Under a large magnifier hangs a small extra lens that swings into view when wanted. This arm is the first link between them.

Datum: the midpoint of its pivot, x toward the small lens.
- Pivot: an M3 screw along y, through two plastic eyes 15 mm apart. Friction against the eyes holds the arm at any angle from 6° above the large lens's plane to 90° below it.
- Second joint: at x 26, axis at right angles to the first. The next link has an 11 mm disc whose upper face lies at the pivot's height, and a 4.25 mm spigot that rises 3.55 mm from it. A spring washer, 7.5 mm across, presses the arm onto the disc with 15 N and needs about 0.5 mm of the spigot's height. That link swings 103° to each side.
- Load: 15 g, centred up to 65 mm from the pivot, and a 7 N pull along x when the lens is changed.
- Moulds may have two side slides.
- 100,000 a year.

Fifteen grams at 65 mm make only 10 N·mm, so ABS is strong enough, and one moulding can carry both joints.

The pivot end is a barrel 7 mm across and 14.9 mm long. It nearly fills the gap, so a small turn of the screw brings the eyes to bear on its ends. The 3.3 mm bore is formed by two slides that meet in the middle, and widens slightly toward both ends to release them.

At x 26 an 11 mm disc matches the one below. It is 3 mm thick, which leaves 0.55 mm of spigot for the spring washer. Its hole is 4.55 mm at the top and tapers slightly.

Toward that disc the arm keeps only its upper half, so the other link has room to swing underneath. The middle is a 12 mm wide block, 6 mm thick, hollowed from above to a 1.8 mm floor to avoid a heavy section.

CAD program (CadQuery, mm):

```python
"""Swing arm."""

import math
import cadquery as cq

EYE_R = 4
EYE_GAP = 15
PIVOT_HOLE = 3.3
ARM_HALF, KNUCKLE_X, KNUCKLE_D = 3, 26, 11
SPIGOT_D = 4.25


def tan(degrees):
    return math.tan(math.radians(degrees))


def peg(d, z0, z1, draft=1):
    """A moulded boss or hole: d across at z0, narrowing toward z1."""
    height = abs(z1 - z0)
    cone = cq.Solid.makeCone(
        d / 2, d / 2 - height * tan(draft), height, cq.Vector(0, 0, z0), cq.Vector(0, 0, z1 - z0)
    )
    return cq.Workplane(obj=cone)


def pad(length, width, r, z0, z1, x=0, y=0, draft=1):
    """A moulded block or pocket with round corners: full size at z0, narrowing toward z1."""
    outline = cq.Sketch().rect(length, width)
    if r:
        outline = outline.vertices().fillet(r).reset()
    plane = cq.Plane(origin=(x, y, z0), xDir=(1, 0, 0), normal=(0, 0, z1 - z0))
    return cq.Workplane(plane).placeSketch(outline).extrude(abs(z1 - z0), taper=draft)


def pivot_bore(reach=EYE_GAP / 2):
    return [peg(PIVOT_HOLE, 0, side * reach, -0.5).rotate((0, 0, 0), (1, 0, 0), 90) for side in (1, -1)]


arm = cq.Workplane("XZ").circle(EYE_R - 0.5).extrude((EYE_GAP - 0.08) / 2, both=True)
for side in -1, 1:  # shank, block and waist
    arm = (
        arm.union(pad(11, 9, 0, 0, side * 1.6, x=6))
        .union(pad(6, 12, 0.8, 0, side * ARM_HALF, x=13.5))
        .union(pad(4.4, 9, 0, 0, side * ARM_HALF, x=18))
    )
arm = arm.cut(pad(6.5, 6, 0.8, ARM_HALF, 1.8 - ARM_HALF, x=15.3))
arm = arm.union(pad(4, 7, 0, 0, ARM_HALF - 0.4, x=21))
arm = arm.union(peg(KNUCKLE_D, 0, ARM_HALF).translate((KNUCKLE_X, 0, 0)))
arm = arm.cut(peg(SPIGOT_D + 0.3, ARM_HALF, 0, 0.5).translate((KNUCKLE_X, 0, 0)))
for bore in pivot_bore():
    arm = arm.cut(bore)

result = arm
```
